One of these holds each front thruster of an underwater drone to a cross beam. We build 6,000 a year, and the same piece should serve left and right.

Datum: on the beam's top, midway between the outer two screws; x outboard, y fore and aft, z up, in mm.

- Beam, 38 wide: clearance holes at (0, ±11.5), for 2.9 mm screws that go on into the hull, and M3 threads at (−12, ±11.5).
- Thruster pad: centre (17, 0, 21.7), facing inboard and 30° downward. Its two 2.9 mm screws lie 6 mm either side of the centre, along the thruster's axis, which leans 30° inward from upright. They are driven square to the pad, from inboard, before the piece goes on the beam, which would stand in the screwdriver's way; their heads are 5.5 across.
- Motor lead: 3.5 thick, leaves the thruster 15.5 mm below the pad's centre along that axis, square to the pad.

Worst load: a hand pressing down with 100 N at the thruster's centre, (55, 0, 43.7). It lives in sea water.

Pad and beam face each other at an angle, which one bend of 120° in a strip can join. I use 4 mm 5052-H32, which bends well and stands sea water, with a 5 mm inside radius. The outline is blanked, then bent. The holes are drilled last, in a jig, so that the bend's scatter doesn't shift them.

The foot folds back under the pad and would block both the screwdriver and the motor lead. So bend and foot are split into a fork with a gap of 7.5 mm, wide enough for a 5.5 mm screw head.

That leaves two legs of 15.25 mm. The weakest section is at the outer screw holes: 100 N × 55 mm over 2 × (15.25 − 3.3) × 4² / 6 = 64 mm³ gives 86 MPa, under half the yield. The pad tapers to 10 mm at its free end, where it carries little. The piece is symmetrical, so it fits both sides.

CAD program (FreeCAD, mm):

```python
"""Front bracket. Origin: the pad's centre, on the thruster; x runs down along the thruster's axis to the bend, z inboard, square to the pad."""

import FreeCAD as App
import Part
from FreeCAD import Vector

CLEAR = 3.3
CANT = 30  # degrees: the front thruster's lean from upright
PAD_PITCH = 12
SHEET, BEND_R, FORK_W, ROW_PITCH, EDGE, TOE = 4, 5, 7.5, 12, 5, 2
BEAM_W = 38
width, pitch, run, bend, reach = BEAM_W, 23, 9.5, 90 + CANT, 14
SIDES = (1, -1)


def foot_frame():
    """In the bracket's frame, at the end of the bend, on the face that the foot stands on."""
    turn = App.Placement(Vector(run, 0, SHEET + BEND_R), App.Rotation(Vector(0, 1, 0), -bend))
    return turn * App.Placement(Vector(0, 0, -SHEET - BEND_R), App.Rotation())


def foot_holes():
    """In the bracket's frame: the outer pair, then the inner."""
    return [foot_frame() * App.Placement(Vector(x, s * pitch / 2, 0), App.Rotation()) for x in (reach, reach + ROW_PITCH) for s in SIDES]


def pad_holes():
    return [App.Placement(Vector(s * PAD_PITCH / 2, 0, 0), App.Rotation()) for s in SIDES]


def outline(points):
    """A face through the points."""
    points = [Vector(*p) for p in points]
    return Part.Face(Part.makePolygon(points + points[:1]))


def rod(place, r, z0, z1):
    return Part.makeCylinder(r, z1 - z0, Vector(0, 0, z0)).transformed(place.toMatrix())


def bracket_pad():
    """Half the outline of the leg that lies on the duct, up to the bend."""
    start = -PAD_PITCH / 2 - EDGE
    return [(start, EDGE), (start + 16, width / 2), (run, width / 2), (run, FORK_W / 2)]


def mirrored(half):
    return half + [(x, -y) for x, y in half[::-1]]


w, toe = width / 2, reach + ROW_PITCH + EDGE
legs = [(FORK_W / 2, w), (-w, -FORK_W / 2)]  # the lead and the screwdriver pass through the fork

pad = outline([(x, y, 0) for x, y in mirrored(bracket_pad())]).extrude(Vector(0, 0, SHEET))
parts = []
for y0, y1 in legs:
    section = outline([(run, y0, 0), (run, y1, 0), (run, y1, SHEET), (run, y0, SHEET)])
    parts.append(section.revolve(Vector(run, 0, SHEET + BEND_R), Vector(0, -1, 0), bend))
    foot = outline([(0, y0, 0), (toe - TOE, y0, 0), (toe, y0 + TOE, 0), (toe, y1 - TOE, 0), (toe - TOE, y1, 0), (0, y1, 0)])
    parts.append(foot.extrude(Vector(0, 0, SHEET)).transformed(foot_frame().toMatrix()))
plate = pad.multiFuse(parts).removeSplitter()
plate = plate.cut([rod(place, CLEAR / 2, -1, SHEET + 1) for place in foot_holes() + pad_holes()])

result = plate
Part.show(result)
```
